Design the shaft of a direct-drive servo motor. All stations are from the mounting face, positive to the rear.

In front it ends at −21 mm, 6.35 mm across, with a flat for the driven part. There it takes 65 N radially at −13 mm, 100 N inward and 0.92 N m. Two 608 bearings (8 × 22 × 7) start at 1.5 and 85.5 mm; the front one also holds the shaft endwise.

Rotor sheets with a 12 mm bore and a 3 mm key, its tip 4.9 mm from the axis, are stacked from 17 to 77 mm. Between them sit ring magnets, magnetised along the axis, with a 12.2 mm bore. The rotor is ground on the finished shaft to run in a 0.1 mm gap.

Behind, a resolver hub (bore 6.38 mm) sits from 99 to 117.5 mm, a lip seal slides on to 119.4 mm, and a coupling hub's blind bore runs from 125.3 to 136.8 mm and grips over its first 6.7 mm. Speed is 40 rev/s; 500 a year.

The shaft runs through the magnets' bores, so a magnetic steel would short them. Stainless 303 is practically non-magnetic and turns well. Where the 6.35 mm end meets the bearing seat, bending is 65 × 12/25.1 = 31 MPa and torsion 18 MPa, far below its yield of about 240 MPa. The bending reverses at each turn, so fatigue counts too: even tripled by the sharp corner it is 93 MPa, against a fatigue limit of about 200 MPa.

Both ends are turned against a centre, and all seats are ground between the same centres, which stay in for grinding the rotor.

The core is 11.98 mm, with a 13.6 mm collar that ends at 17 mm as the stop for the sheets. A 3 mm keyway, its floor 4.8 mm from the axis, clears the key by 0.1 mm. The core's ends are the bearings' shoulders. A circlip groove in front of the first bearing takes the inward thrust.

Behind the rear seat the shaft drops to 7.8 mm, so that the bearing slides up freely. The rear end tapers at 20° over 1 mm to spare the seal's lip. The flat is 16 mm long and 0.5 mm deep.

The model, in CadQuery:

```python
"""Motor shaft."""

import math
import cadquery as cq

LEAD = 0.3  # chamfers of the front end, the front seat and the core
TIGHT = 0.008  # a motor bearing's inner ring on its seat
CLOSE = 0.02  # play of the rotor's sheets on the core
SEAL_ANGLE = 20  # of the lead-ins that a seal passes
STACK_X = 17
KEY_W = 3
KEY_FLOOR = 4.8
MOTOR_BEARING = (8, 12.5, 7)  # bore, inner ring's outside, width
SMALL_CLIP_SLOT = 0.9
SMALL_GROOVE_D = 7.6
FRONT_BEARING_X, REAR_BEARING_X = 1.5, 85.5
FRONT_CLIP_X = FRONT_BEARING_X + MOTOR_BEARING[2]
WAVE_X = REAR_BEARING_X + MOTOR_BEARING[2]
SEAL_LEAD = 1
SHAFT_D, SHAFT_OUT, SHAFT_END_X, SEAT_X, CORE_D, NECK_D = 6.35, 21, 136.5, -1, 12, 7.8
STOP_D, STOP_L = 13.6, 3  # the collar that the rotor's sheets are stacked against
FLAT_DEPTH, FLAT_L = 0.5, 16
CENTRE_D = 2  # centre holes
HUB_X = 99


def seal_rise(length):
    """How far a seal's lead-in of that length rises."""
    return length * math.tan(math.radians(SEAL_ANGLE))


def keyway(z0, z1):
    """On +y, full width from z0 to z1, with round ends beyond."""
    return (
        cq.Workplane("XZ", origin=(0, KEY_FLOOR, (z0 + z1) / 2))
        .slot2D(z1 - z0 + KEY_W, KEY_W, 90)
        .extrude(-CORE_D)
    )


seat, core = MOTOR_BEARING[0] + TIGHT, CORE_D - CLOSE
centre_depth = CENTRE_D / 2 / math.tan(math.radians(30))

# half section: radius, height
profile = [
    (0, -SHAFT_OUT + centre_depth),
    (CENTRE_D / 2, -SHAFT_OUT),
    (SHAFT_D / 2 - LEAD, -SHAFT_OUT),
    (SHAFT_D / 2, -SHAFT_OUT + LEAD),
    (SHAFT_D / 2, SEAT_X),
    (seat / 2 - LEAD, SEAT_X),
    (seat / 2, SEAT_X + LEAD),
    (seat / 2, FRONT_BEARING_X - SMALL_CLIP_SLOT),
    (SMALL_GROOVE_D / 2, FRONT_BEARING_X - SMALL_CLIP_SLOT),
    (SMALL_GROOVE_D / 2, FRONT_BEARING_X),
    (seat / 2, FRONT_BEARING_X),
    (seat / 2, FRONT_CLIP_X),
    (core / 2 - LEAD, FRONT_CLIP_X),
    (core / 2, FRONT_CLIP_X + LEAD),
    (core / 2, STACK_X - STOP_L),
    (STOP_D / 2, STACK_X - STOP_L),
    (STOP_D / 2, STACK_X),
    (core / 2, STACK_X),
    (core / 2, REAR_BEARING_X - LEAD),
    (core / 2 - LEAD, REAR_BEARING_X),
    (seat / 2, REAR_BEARING_X),
    (seat / 2, WAVE_X),
    (NECK_D / 2, WAVE_X),
    (NECK_D / 2, HUB_X),
    (SHAFT_D / 2, HUB_X),
    (SHAFT_D / 2, SHAFT_END_X - SEAL_LEAD),
    (SHAFT_D / 2 - seal_rise(SEAL_LEAD), SHAFT_END_X),
    (CENTRE_D / 2, SHAFT_END_X),
    (0, SHAFT_END_X - centre_depth),
]

flat = cq.Workplane("XY", origin=(0, SHAFT_D / 2 - FLAT_DEPTH, -SHAFT_OUT)).box(
    SHAFT_D, SHAFT_D, FLAT_L, centered=(True, False, False)
)

result = (
    cq.Workplane("XZ")
    .polyline(profile)
    .close()
    .revolve(360, (0, 0, 0), (0, 1, 0))
    .cut(keyway(STACK_X, REAR_BEARING_X))
    .cut(flat)
)
```
